- Left half of the hanger that carries a drone's tilting camera on soft dampers.
- Datum: tilt axis and the camera's centre plane; x outward to the left, y forward, z up.
- Camera: side wall from x 10.7 to 11.8, with a 4.2 mm bearing hole on the axis. Its back sweeps a 12.2 mm radius.
- Right half: meets this one at x 0, behind the camera, on two posts with 1.1 mm screw holes at (y -15.5, z 6) and (-22.5, 6).
- Dampers: two, at x 22.4, y -4.5 and -18. Each has a 4.9 mm neck that grips a 1.3 mm thick edge, top face at z 10.5.
- Room: the drone's chest wall lies at y -27; the underside of its nose lies at z 13.5; a folded rotor comes in to x 24, up to z 4.9.
- The whole hanging camera weighs about 10 g.
- 50,000 a year.

Ten grams load this piece very little; position matters more. One ASA moulding holds the bearing, the dampers and the joint to the other half, so their places do not depend on assembly.

A 4 mm trunnion, 2.6 mm long, stands on the inner side and passes through the camera's wall. It is cored, to avoid a sink mark. Around its root is a hollow drum of 8 mm radius that ends at x 19, short of the folded rotor. A 1.1 mm side plate runs back from it to y -26.

The shelf is 1.3 mm thick to suit the dampers' grooves, with two 5 mm holes. It reaches x 26, but above the folded rotor.

Two 5.4 mm posts run to the centre plane behind the camera. The nearer one clears the camera's sweep by 1.7 mm. Screws enter from outside down 3.3 mm wells and seat 1.1 mm from the joint. The damper holes run upright, across the mould's opening, and take its one slide.

The part in build123d (millimetres):

```python
"""Left cradle. Here x runs to the right, so the finished piece lies at negative x."""

import math
from functools import cache
from build123d import *

WALL = 1.1
DRAFT = 0.6
LEAN = math.tan(math.radians(DRAFT))
CORNER_R = 0.6
ROOT_R = 0.3
HEAD_SEAT_R = 0.2  # round the floor of a screw's well
SIDES = (1, -1)
TILT_Y = 72
TRUNNION_D = 4
DRUM_R, DRUM_IN, DRUM_OUT = 8, 12.1, 19
SHELF_Z, SHELF_OUT, CRADLE_BACK = (9.2, 10.5), 26, 26
TIE_AT = [(-15.5, 6), (-22.5, 6)]
DAMPERS = [(s * 22.4, y) for s in SIDES for y in (54, 67.5)]
DAMPER_FOOT = 4.9


def oblong(x0, x1, y0, y1, r=0):
    return [(x0, y0, r), (x1, y0, r), (x1, y1, r), (x0, y1, r)]


def outline(corners, height, inset=0):
    """Lines and arcs through anticlockwise corners (x, y, radius), moved inward by inset. height: a z, or a function of x and y."""
    lift = lambda p: Vector(p.X, p.Y, height(p.X, p.Y) if callable(height) else height)
    spots, turns, edges = [Vector(c[0], c[1]) for c in corners], [], []
    for k, corner in enumerate(corners):
        a, b = (spots[k] - spots[k - 1]).normalized(), (spots[(k + 1) % len(spots)] - spots[k]).normalized()
        turn = math.atan2(a.cross(b).Z, a.dot(b))
        inward = Vector(-a.Y - b.Y, a.X + b.X).normalized()
        p = spots[k] + inward * (inset / math.cos(turn / 2))
        r = max(corner[2] - inset * math.copysign(1, turn), 0.2) if len(corner) > 2 and corner[2] else 0
        run = r * abs(math.tan(turn / 2))
        turns.append((p - a * run, p + inward * math.copysign(r / math.cos(turn / 2) - r, turn), p + b * run, r))
    for k, (start, middle, end, r) in enumerate(turns):
        edges.append(Edge.make_line(lift(turns[k - 1][2]), lift(start)))
        if r:
            edges.append(Edge.make_three_point_arc(lift(start), lift(middle), lift(end)))
    return Wire(edges)


def stack(corners, *levels):
    """A solid through one outline at several (height, inset)."""
    return Solid.make_loft([outline(corners, *level) for level in levels], ruled=True)


def drafted(corners, root, tip, inset=0):
    """An outline at z = root that narrows by the draft toward z = tip."""
    return stack(corners, (root, inset), (tip, inset + abs(tip - root) * LEAN))


def prism(corners, z0, z1):
    return Solid.extrude(Face(outline(corners, z0)), (0, 0, z1 - z0))


def slab(x0, x1, y0, y1, z0, z1, r=0):
    return prism(oblong(*sorted((x0, x1)), *sorted((y0, y1)), r), z0, z1)


def peg(x, y, d, root, tip):
    """A boss or cored hole of diameter d at z = root, with draft toward z = tip."""
    return Solid.make_cone(d / 2, d / 2 - abs(tip - root) * LEAN, abs(tip - root), Plane((x, y, root), z_dir=(0, 0, tip - root)))


def rooted(x, y, d, root, tip, r=ROOT_R):
    """A drafted boss with a cove round its root, where it stands on a wall at z = root."""
    high, foot = abs(tip - root), d / 2 + r + 0.02
    half = outline([(0, -0.4), (foot, -0.4), (foot, 0), (d / 2, 0, r), (d / 2 - high * LEAN, high), (0, high)], 0)
    return Plane((x, y, root), z_dir=(0, 0, tip - root)).location * Solid.revolve(Plane.XZ.location * Face(half), 360, Axis.Z)


def well(x, y, d, mouth, floor, r=CORNER_R):
    """A cored hole that is rounded into its floor."""
    return rounded(peg(x, y, d, mouth, floor), lambda p: near(p.Z, floor), r)


def rod(x, y, d, z0, z1):
    return Solid.make_cylinder(d / 2, z1 - z0, Plane((x, y, z0)))


def along_x(solid):
    """A solid drawn in (y, z, x), stood up in the product's axes."""
    return Plane.YZ.location * solid


def creases(piece, where):
    """The sharp edges of a piece whose middle suits where, each with the normals of its two faces."""
    sides = {}
    for face in piece.faces():
        for edge in face.edges():
            if where(edge @ 0.5):
                sides.setdefault(edge, []).append(face.normal_at(edge @ 0.5))
    return {edge: normals for edge, normals in sides.items() if len(normals) == 2 and normals[0].get_angle(normals[1]) > 15}


def inside_corners(piece, where):
    solid = piece.solids()[0]
    return [edge for edge, (a, b) in creases(solid, where).items() if solid.is_inside(edge @ 0.5 + (a - b).normalized() * 0.02)]


def rounded(room, where, r=CORNER_R):
    """A hollow with its edges rounded, so that the walls round it meet in coves."""
    return room.solid().fillet(r, list(creases(room, where)))


def near(a, b, within=0.01):
    return abs(a - b) < within


DRUM_PLAN = [(-DRUM_R, -DRUM_R, DRUM_R - 0.1), (DRUM_R, -DRUM_R, DRUM_R - 0.1), (DRUM_R, SHELF_Z[1] - 0.3, DRUM_R - 0.1), (-DRUM_R, SHELF_Z[1] - 0.3, 0.6)]


def damper_holes():
    return [rod(x, y - TILT_Y, DAMPER_FOOT + 0.1, SHELF_Z[0] - 0.1, 20) for x, y in DAMPERS[:2]]


def cradle_half():
    """The right half: a drum beside the camera, a side plate, and a shelf for two dampers."""
    with BuildPart() as half:
        add(along_x(stack(DRUM_PLAN, (DRUM_IN, 0), (DRUM_OUT - 0.8, 0.07), (DRUM_OUT - 0.2, 0.35), (DRUM_OUT, 0.9))))
        add(along_x(prism([(-CRADLE_BACK, 3.2, 2), (-7, 2), (-7, SHELF_Z[1] - 0.4), (-CRADLE_BACK, SHELF_Z[1] - 0.4)], DRUM_IN, DRUM_IN + WALL)))
        shelf = along_x(drafted(oblong(-CRADLE_BACK - 0.02, -0.2, SHELF_Z[0] - 0.1, 20), DRUM_IN, SHELF_OUT)) & slab(0, 30, -30, 10, 0, SHELF_Z[1])
        add(shelf.cut(*damper_holes()))
        add(along_x(drafted(DRUM_PLAN, DRUM_IN - 1, DRUM_OUT - WALL, WALL + 0.2)), mode=Mode.SUBTRACT)
        add(along_x(peg(0, 0, 5.6, DRUM_OUT - 0.5, DRUM_IN)))
        for face in (DRUM_OUT - WALL, DRUM_IN + WALL):
            fillet(inside_corners(half, lambda p: near(p.X, face)), CORNER_R)
    return half.part


@cache
def make_left_cradle():
    with BuildPart() as half:
        add(cradle_half())
        add([along_x(rod(0, 0, TRUNNION_D, DRUM_IN - 2.6, DRUM_IN)), *(along_x(rooted(y, z, 5.4, DRUM_IN, 0)) for y, z in TIE_AT)])
        holes = [s for y, z in TIE_AT for s in (well(y, z, 3.3, DRUM_IN + WALL, WALL, HEAD_SEAT_R), rod(y, z, 1.6, -1, 2))]
        add([along_x(s) for s in (*holes, peg(0, 0, 2, DRUM_IN - 2.6, DRUM_OUT - WALL))], mode=Mode.SUBTRACT)
        mirror(about=Plane.YZ, mode=Mode.REPLACE)
    return half.part


result = make_left_cradle()
```
